Design the core of a four-pole alternator rotor that turns at 1500 rpm and takes 375 N m from its shaft.

All radii are from the shaft line. The shaft's seat is 70.06 mm across, with a key 14 mm wide that stands 3.5 mm proud and bears over 26 mm of length. The stator round it has a bore of 250 mm and is 210 mm long; the air gap is 1.2 mm.

Every pole carries a copper coil, 26 mm thick at most at each side and 43 mm high, which must not fly outwards. Five 8 mm damper bars run lengthwise through each pole face at a radius of 115.5 mm, 11° apart, and end in plates at both ends.

Flux per pole is about 0.02 Wb. Cooling air flows past. We build 300 rotors a year.

Four coils have to sit on iron poles and be held there at speed. Each pole is therefore a straight neck under a wider shoe. The section is the same all along, so it is stamped in 0.5 mm electrical steel and interlocked, 420 sheets to a core. At 126,000 sheets a year the tool pays.

The neck is 78 mm wide and carries 0.02 / (0.078 x 0.21) = 1.2 T, which leaves room for stray flux. The shoe is 138 mm wide, so it overhangs by 30 mm and covers the 26 mm coil. Between hub and shoe are 45 mm for the coil's 43 mm.

The outside is 247.6 mm. Holes of 8.1 mm for the damper bars keep 4 mm of iron outside them.

The bore is ground to 70 mm for a press fit. If the key alone drove, it would bear with 375,000 / 35 / (26 x 3.5) = 118 MPa.

The part in CadQuery (millimetres):

```python
"""Rotor core."""

from math import cos, radians, sin
import cadquery as cq


def polar(radius, angle):
    return (radius * cos(radians(angle)), radius * sin(radians(angle)))


AXIS_Z = 650  # height of the shaft line, which runs along X
CORE_X = (305, 515)
STATOR_BORE = 250
AIR_GAP = 1.2
POLES, POLE_WIDTH, POLE_ROOT, SHOE_WIDTH, SHOE_R, CORE_SEAT = 4, 78, 53, 138, 98, 70
DAMPER_D = 8
DAMPER_R = 115.5
DAMPER_ANGLES = (-22, -11, 0, 11, 22)
KEY = (14, 9, 40)
KEY_DEPTHS = (5.5, 3.8)

LENGTH = CORE_X[1] - CORE_X[0]
ROOT_FILLET = 1


def section():
    """The drive end of the core, centred on the rotor axis."""
    return cq.Workplane("YZ", origin=(CORE_X[0], 0, AXIS_Z))


def damper_places():
    return [polar(DAMPER_R, 360 * k / POLES + a) for k in range(POLES) for a in DAMPER_ANGLES]


def pole_cross(d, bore):
    u, shoe, r = POLE_WIDTH / 2, SHOE_WIDTH / 2, ROOT_FILLET
    pole = (
        section()
        .moveTo(u, 0)
        .lineTo(u, SHOE_R - r)
        .tangentArcPoint((u + r, SHOE_R), relative=False)
        .lineTo(shoe, SHOE_R)
        .lineTo(shoe, 130)
        .lineTo(-shoe, 130)
        .lineTo(-shoe, SHOE_R)
        .lineTo(-u - r, SHOE_R)
        .tangentArcPoint((-u, SHOE_R - r), relative=False)
        .lineTo(-u, 0)
        .close()
        .extrude(LENGTH)
    )
    cross = section().rect(2 * POLE_ROOT, 2 * POLE_ROOT).extrude(LENGTH)
    for k in range(POLES):
        cross = cross.union(pole.rotate((0, 0, AXIS_Z), (1, 0, AXIS_Z), 360 * k / POLES))
    return (
        cross
        .intersect(section().circle(d / 2).extrude(LENGTH))
        .cut(section().circle(bore / 2).extrude(LENGTH))
        .cut(section().pushPoints(damper_places()).circle((DAMPER_D + 0.1) / 2).extrude(LENGTH))
    )


def keyway(seat):
    height = seat / 2 + KEY_DEPTHS[1]
    return section().center(0, height / 2).rect(KEY[0], height).extrude(LENGTH)


result = pole_cross(STATOR_BORE - 2 * AIR_GAP, CORE_SEAT).cut(keyway(CORE_SEAT))
```
